Positions run along the worm's axis from the point opposite the wheel's centre.

- Fast arbor of a clockwork governor: 1,728 rpm, driven by its wheel, so it must not lock.
- Wheel: brass, 36 teeth, normal module 0.5, right-hand slant of 27°, pitch diameter 20.2 mm, axis 11.75 mm away.
- Bearings: 2 mm bores from −11 to −8 and from 8 to 11. The second is a bush fitted after the worm, which goes in through its 5 mm seat.
- A hard end plate at −11 takes the thrust, up to 1 N.
- The governor's hub, 2 mm bore, sits from 11.3 to 14.8 with an M1.6 set screw at its middle. It must come off for cleaning.
- Only a fraction of a millinewton metre is available to turn it.
- Yearly need: 200.

The wheel's size and the centre distance leave a pitch diameter of 3.3 mm. Three starts with a lead of 5.29 mm on that make 27°. At this angle the teeth alone would lock only at a friction of 0.48, so polished steel on brass has margin.

The thread is 4.3 mm over its crests, so it passes the 5 mm seat. Its core is 2.05 mm, just above the 1.96 mm pivots. So thin a core bends under the tool, so the starts are cut in fine passes against a centre. The steel is then hardened, ground on the pivots and polished on the flanks.

Thrust ends in a point 0.6 mm across. A flat pivot end would rub at about three times the radius, and there is little torque to spare. The thread runs from −5 to 7.8, which covers the mesh and leaves 0.2 mm before the bush. A flat 0.18 mm deep seats the hub's screw.

The part in build123d (millimetres):

```python
"""Worm."""

import math
from build123d import *

RUN = 0.04
FLAT = 0.2
PIVOT_D = 2
WORM_WHEEL, WORM_STARTS, WORM_HELIX, WORM_CENTRES = (0.5, 36, 0), 3, 27, 11.75  # the wheel drives: 40 % efficient at a friction of 0.19, locked only beyond 0.33
BACKLASH = 0.06
WORM_MODULE = WORM_WHEEL[0] / math.cos(math.radians(WORM_HELIX))
WORM_LEAD, WORM_PITCH_R = WORM_STARTS * math.pi * WORM_MODULE, WORM_CENTRES - WORM_MODULE * WORM_WHEEL[1] / 2
WORM_D, WORM_ROOT_D, WORM_POINT_D, WORM_POINT_L = 4.3, 2.05, 0.6, 0.6
WORM_FLANK = math.degrees(math.atan(math.tan(math.radians(20)) / math.cos(math.radians(WORM_HELIX))))
WORM_FROM, WORM_TO, WORM_END = -5, 7.8, 15.5
BEARING_X = 8
BEARING_T = 3
ROTOR_X = 14.8
ROTOR_HUB_L = 3.5


def path(points, radii, close=False):
    """Straight lines through the points, with an arc of the given radius at each corner."""
    points, stops = [Vector(p) for p in points], []
    radii = radii if isinstance(radii, list) else [radii] * len(points)
    for k, (p, r) in enumerate(zip(points, radii)):
        if not r or not close and k in (0, len(points) - 1):
            stops.append((p, None, p))
            continue
        back, on = (points[k - 1] - p).normalized(), (points[(k + 1) % len(points)] - p).normalized()
        half_angle = math.radians(back.get_angle(on)) / 2
        leg = r / math.tan(half_angle)
        stops.append((p + back * leg, p + (back + on).normalized() * (r / math.sin(half_angle) - r), p + on * leg))
    edges = []
    for k, (start, middle, end) in enumerate(stops):
        if middle is not None:
            edges.append(Edge.make_three_point_arc(start, middle, end))
        following = stops[(k + 1) % len(stops)][0]
        if (close or k < len(stops) - 1) and (following - end).length > 1e-6:
            edges.append(Edge.make_line(end, following))
    return Wire(edges)


def upward(wire):
    face = Face(wire)
    return face if face.normal_at().Z > 0 else -face


def outline(*points):
    """A flat face through corners (x, y) or (x, y, corner radius)."""
    return upward(path([p[:2] for p in points], [p[2] if len(p) > 2 else 0 for p in points], close=True))


def stepped(start, *steps, bore=0, edge=0.2):
    """Half section of a turned piece from its steps (diameter, up to z), with the outer edges broken."""
    points, z = [(bore / 2, start)], start
    for k, (d, to) in enumerate(steps):
        below, above = steps[k - 1][0] if k else bore, steps[k + 1][0] if k + 1 < len(steps) else bore
        low, high = (min(edge, (d - other) / 4, (to - z) / 3) for other in (below, above))
        points += [(d / 2 - low, z), (d / 2, z + low)] if low > 0.04 else [(d / 2, z)]
        points += [(d / 2, to - high), (d / 2 - high, to)] if high > 0.04 else [(d / 2, to)]
        z = to
    return Plane.XZ * outline(*points, (bore / 2, z))


FLAT_AT = PIVOT_D / 2 - FLAT
WORM_FLAT_Z = ROTOR_X - ROTOR_HUB_L + 0.3


def screw_flat(z):
    """The seat of a set screw on the +x side of a 2 mm end, from that height up."""
    with Locations((FLAT_AT, 0, z)):
        Box(1, PIVOT_D, 10, align=(Align.MIN, Align.CENTER, Align.MIN), mode=Mode.SUBTRACT)


WORM_TIP = 0.02 - BEARING_X - BEARING_T
WORM_POINT = [(WORM_POINT_D / 2, WORM_TIP), ((PIVOT_D - RUN) / 2, WORM_TIP + WORM_POINT_L)]


def make_worm_blank():
    """The thrust goes through a point onto the end plate."""
    with BuildPart() as part:
        revolve(stepped(WORM_TIP, (PIVOT_D - RUN, WORM_FROM), (WORM_D, WORM_TO), (PIVOT_D - RUN, WORM_END), edge=0.4), Axis.Z)
        revolve(Plane.XZ * outline(*WORM_POINT, (PIVOT_D, WORM_TIP)), Axis.Z, mode=Mode.SUBTRACT)
    return part.part


def worm_gap(r):
    """The width of the worm's groove at that radius."""
    return WORM_LEAD / WORM_STARTS / 2 + BACKLASH + 2 * (r - WORM_PITCH_R) * math.tan(math.radians(WORM_FLANK))


root, rim = WORM_ROOT_D / 2, WORM_D / 2 + 0.1
section = Plane.XZ * outline((root, -worm_gap(root) / 2), (rim, -worm_gap(rim) / 2), (rim, worm_gap(rim) / 2), (root, worm_gap(root) / 2))
turn = Solid.sweep(section, Edge.make_helix(WORM_LEAD, WORM_LEAD, WORM_PITCH_R), is_frenet=True)
with BuildPart() as part:
    add(make_worm_blank())
    for start in range(WORM_STARTS):
        for k in (-2, -1, 0, 1):
            add(Pos(0, 0, k * WORM_LEAD) * Rot(0, 0, start * 360 / WORM_STARTS) * turn, mode=Mode.SUBTRACT)
    screw_flat(WORM_FLAT_Z)

result = part.part
```
